- Closes the open side of a guide block in which a square bar slides, on a tracked robot's belt tensioner.
- Datum: the centre of the block's open face, which is 96 mm long and 42 high. Its channel is 30 mm high.
- Four M3 threads in the block: 42 mm to each side and 18 mm above and below.
- A plastic liner lies between cover and bar. Two round plugs on it, 19.7 mm across and 2.5 long, stand 33 mm to each side. The cover must hold the liner by them.
- A flat name plate is taped over the outside, so nothing may stand proud.
- Worst load: the bar tilts and pushes one end outward with about 330 N.
- Mud and rain. Ten a year.

Nothing may stand proud, and that sets the least thickness. The liner's plugs are 2.5 mm long and a countersunk M3 head needs about 1.7 mm. A 3 mm plate would hide both, but the load asks for 4 mm, as shown below.

The cover is 96 mm long, like the block, and 45 mm high. It reaches 1.5 mm past the block above and below, which the countersinks need, as shown below. Two 20 mm holes take the plugs with 0.3 mm of play. They keep the liner from creeping along with the bar, and no glue or extra screws are needed to hold it.

The outward push at one end falls on the two screws there, about 165 N each, which is little for an M3. They stand close to the ends, where the tilting bar pushes hardest.

The plate between them is the weak spot. Outside each 20 mm hole only a strip 5 mm wide is left, and it bridges the 36 mm between the two screws. With 330 N spread over the bar's 24 mm, the bending moment is 165 x (18 - 6) = 1980 N mm. At 3 mm thick that would give about 264 MPa, and 6061-T6 yields at 240 to 275 MPa, so there would be no margin. The cover is therefore 4 mm thick, in 6061-T6, which brings the stress down to about 150 MPa.

The part is flat, so it is laser-cut from 6061 sheet, and only the four countersinks are machined afterwards. They are 6.7 mm across. In a cover only as high as the block, 42 mm, they would be centred 3 mm from the long edges and break out through them by almost 0.4 mm. The cover is therefore 45 mm high, with the screws still at 18 mm, which leaves 1.1 mm of metal there.

The model, in build123d:

```python
"""Guide cover."""

from build123d import *

CLEAR = {3: 3.4, 4: 4.5, 5: 5.5, 6: 6.6, 8: 9.0, 10: 11.0}
SINK = 2.24  # ISO 10642 head, in diameters
SLIDE_W = 24
GUIDE_L = 96
GUIDE_H = 42
GUIDE_COVER_H = 45  # past the block's edges, to leave metal round the countersinks
GUIDE_COVER_T = 4  # for the narrow strips outside the plug holes
LINER_T = 3
LINER_BOSS_D = 20
LINER_BOSS_X = 33
GUIDE_DEPTH = SLIDE_W + 2 * LINER_T
COVER_SCREWS = [(x, s * (GUIDE_H + GUIDE_DEPTH) / 4) for x in (-42, 42) for s in (-1, 1)]
UP = (Align.CENTER, Align.CENTER, Align.MIN)

with BuildPart() as cover:
    Box(GUIDE_L, GUIDE_COVER_H, GUIDE_COVER_T, align=UP)
    with Locations(*[(s * LINER_BOSS_X, 0) for s in (-1, 1)]):
        Hole(LINER_BOSS_D / 2)
    with Locations(*[(*p, GUIDE_COVER_T) for p in COVER_SCREWS]):
        CounterSinkHole(CLEAR[3] / 2, SINK * 3 / 2, counter_sink_angle=90)

result = cover.part
```
